The housing of a toy's motor block must leave the gearmotor in view. Heights count from the block's underside, positions from its centre. It stands on a 31.8 mm square base, at 2.9 mm, whose four lips reach 14.55 mm from the centre and up to 5.6 mm, and keeps down a 28.9 mm square board that lies from 5.7 to 7.3 mm. The gearmotor, 12 mm wide, lies on the board along x to +13.8 mm and reacts with 62 mN m. Two 5.0 mm metal posts rise from the board at x −12, y ±12 mm; they must stand on the brick pitch and be free above 13 mm for clips. At each, a contact strip 2.5 mm high passes round the outer corner below the board and hooks in behind the wall. At x +12, y ±12 mm the block needs studs, 4.88 mm across, on a top face at 19.2 mm. Output is 30,000 a year.

To keep the motor in view, the frame is only four low rails and four corner columns. The rails stop at 7.8 mm, just over the board's edge. Their 1.25 mm walls leave about 0.15 mm round the board and centre on the base's lips, where the frame is bonded.

Each column flares into a skirt of 6.8 mm radius, whose underside rests on the board at 7.3 mm. The motor's reaction lifts one side of the board against its two skirts, 12 mm from the centre, and presses the other side on the base's lip, at about 14 mm: 62 N mm / 26 mm = 2.4 N on each side.

The two post columns end at 12.8 mm. Their bores are 5.04 mm at the foot, which sets each post on the pitch, and widen upward by the draft. The other two rise to 19.2 mm and carry the studs; 5.0 mm cores keep them from sinking.

Below the board, the corners at the posts are recessed by 0.35 mm for the contact strip, with a slot at each end for its hooks. Injection moulded ABS gives all this in one piece, and bonds well.

CAD program (build123d, mm):

```python
"""Motor frame. Four rails and four corner columns; the columns' flared skirts hold the board down."""

import math
from functools import cache
from build123d import *

PITCH = 8
PLAY = 0.2  # between neighbouring bricks
PLATE_H = 3.2
BRICK_H = 3 * PLATE_H
ROOF = 1.1
STUD_D, STUD_H, STUD_EDGE = 4.88, 1.7, 0.3  # studs, sockets and cross bores are held to 0.02, as bricks are
STUD_BORE = 3.0
DIMPLE_D = 2.6
DRAFT = 0.6  # on walls that slide out of a mould
SLIP = 0.05  # where two pieces only lie against each other
OVER = 1  # by which a cut starts outside its face
FRAME_STUDS = 4
BLOCK_W = FRAME_STUDS * PITCH - PLAY
BLOCK_H = 2 * BRICK_H
CORNER = 1.5 * PITCH  # posts and studs stand at the corners
CORNER_R = BLOCK_W / 2 - CORNER
BLOCK_WALL = 1.25
ROOM_W = BLOCK_W - 2 * BLOCK_WALL
BASE_H = 2.9
BOARD_Z = 5.7
BOARD_T = 1.6
BOARD_TOP = BOARD_Z + BOARD_T
LEDGE_Z = 4 * PLATE_H  # where the posts leave the housing
POST_BORE = 5.04  # at its foot, where it sets the post on the stud pitch
WINDOW_TOP, WINDOW_FROM, WINDOW_TO, WINDOW_RECESS = 5.8, 0.2, 1.8, 0.35
SHUT_OFF = 3  # draft where steel meets steel
POST_CHAMFER = 0.3
MOTOR_W, MOTOR_H = 12, 10
RAIL_Z = 7.8
SKIRT_R, SKIRT_TOP = 6.8, 10.0
COLUMN_CORE_D = 5.0
UP = (Align.CENTER, Align.CENTER, Align.MIN)
POSTS = [(-CORNER, -CORNER), (-CORNER, CORNER)]
CORNER_STUDS = [(CORNER, -CORNER), (CORNER, CORNER)]


def lean(height, draft=DRAFT):
    """How far a drafted wall leans in over a height."""
    return height * math.tan(math.radians(draft))


@cache
def stud(hollow=False):
    with BuildPart() as part:
        Cylinder(STUD_D / 2, STUD_H, align=UP)
        fillet(part.edges().sort_by(Axis.Z)[-1], STUD_EDGE)
        if hollow:
            Cylinder(STUD_BORE / 2, STUD_H, align=UP, mode=Mode.SUBTRACT)
    return part.part


@cache
def dimple(roof):
    """Cores a stud from below, through the roof that it stands on"""
    with BuildPart() as part:
        with BuildSketch(Plane.XY.offset(-roof)):
            Circle(DIMPLE_D / 2)
        extrude(amount=roof + STUD_H - ROOF, taper=SHUT_OFF)
    return part.part


def rounded_square(width):
    """A plan whose corners are concentric with the corner studs."""
    with BuildSketch() as plan:
        RectangleRounded(width, width, width / 2 - CORNER)
    return plan.sketch


POST_CORNERS = [Location((*at, 0), turn) for at, turn in zip(POSTS, (0, -90))]


def contact_window():
    """Cuts the housing at a post's corner: a recess for the contact's band, with a slot at each end. The post stands at the origin."""
    height, reach = WINDOW_TOP - BASE_H, 2 * CORNER_R
    with BuildPart() as part:
        with BuildSketch(Plane.XY.offset(BASE_H)):
            with Locations((WINDOW_TO, WINDOW_TO)):
                Rectangle(reach, reach, align=Align.MAX)
        extrude(amount=height, taper=SHUT_OFF)
        with BuildSketch(Plane.XY.offset(BASE_H)):
            Circle(CORNER_R - WINDOW_RECESS)
            with Locations((WINDOW_FROM, WINDOW_FROM)):
                Rectangle(reach, reach, align=Align.MAX, mode=Mode.INTERSECT)
        extrude(amount=height, mode=Mode.SUBTRACT)
    return part.part


def post_bore():
    height = LEDGE_Z - BOARD_TOP - POST_CHAMFER
    with BuildPart() as part:
        with Locations((0, 0, LEDGE_Z - height)):
            Cone(POST_BORE / 2, POST_BORE / 2 + lean(height), height, align=UP)
    return part.part


def post_lead_in():
    with BuildPart() as part:
        with Locations((0, 0, BOARD_TOP)):
            Cone(POST_BORE / 2 + POST_CHAMFER, POST_BORE / 2, POST_CHAMFER, align=UP)
    return part.part


with BuildPart() as envelope:
    extrude(Plane.XY.offset(BASE_H) * rounded_square(BLOCK_W), BLOCK_H - BASE_H, taper=DRAFT)
with BuildPart() as part:
    with Locations((0, 0, BASE_H)):
        Box(BLOCK_W + OVER, BLOCK_W + OVER, RAIL_Z - BASE_H, align=UP)
    extrude(Plane.XY.offset(BASE_H) * rounded_square(ROOM_W), RAIL_Z - BASE_H, taper=DRAFT, mode=Mode.SUBTRACT)
    for places, top in ((POSTS, LEDGE_Z), (CORNER_STUDS, BLOCK_H)):
        with BuildPart(mode=Mode.PRIVATE) as column:
            with BuildSketch(Plane.XZ) as section:
                r = CORNER_R - lean(SKIRT_TOP - BASE_H) - SLIP
                Polygon((0, BOARD_TOP), (SKIRT_R, BOARD_TOP), (SKIRT_R, RAIL_Z), (r, SKIRT_TOP), (r - lean(top - SKIRT_TOP), top), (0, top), align=None)
                fillet(section.vertices().group_by(Axis.Y)[-1].sort_by(Axis.X)[-1], STUD_EDGE)
            revolve(axis=Axis.Z)
        with Locations(places):
            add(column.part)
    add(envelope.part, mode=Mode.INTERSECT)
    with Locations((0, 0, BOARD_TOP)):  # room for the gearbox
        Box(ROOM_W / 2 - PLAY, MOTOR_W + 2 * PLAY, MOTOR_H, align=(Align.MIN, Align.CENTER, Align.MIN), mode=Mode.SUBTRACT)
    with Locations((0, 0, BLOCK_H)), Locations(CORNER_STUDS):
        add(stud())
        add(dimple(BLOCK_WALL), mode=Mode.SUBTRACT)
    with BuildSketch(Plane.XY.offset(BOARD_TOP)):
        with Locations(CORNER_STUDS):
            Circle(COLUMN_CORE_D / 2)
    extrude(amount=BLOCK_H - BLOCK_WALL - BOARD_TOP, taper=DRAFT, mode=Mode.SUBTRACT)
    with Locations(POST_CORNERS):
        add([post_bore(), post_lead_in()], mode=Mode.SUBTRACT)
        add(contact_window(), mode=Mode.SUBTRACT)

result = part.part
```
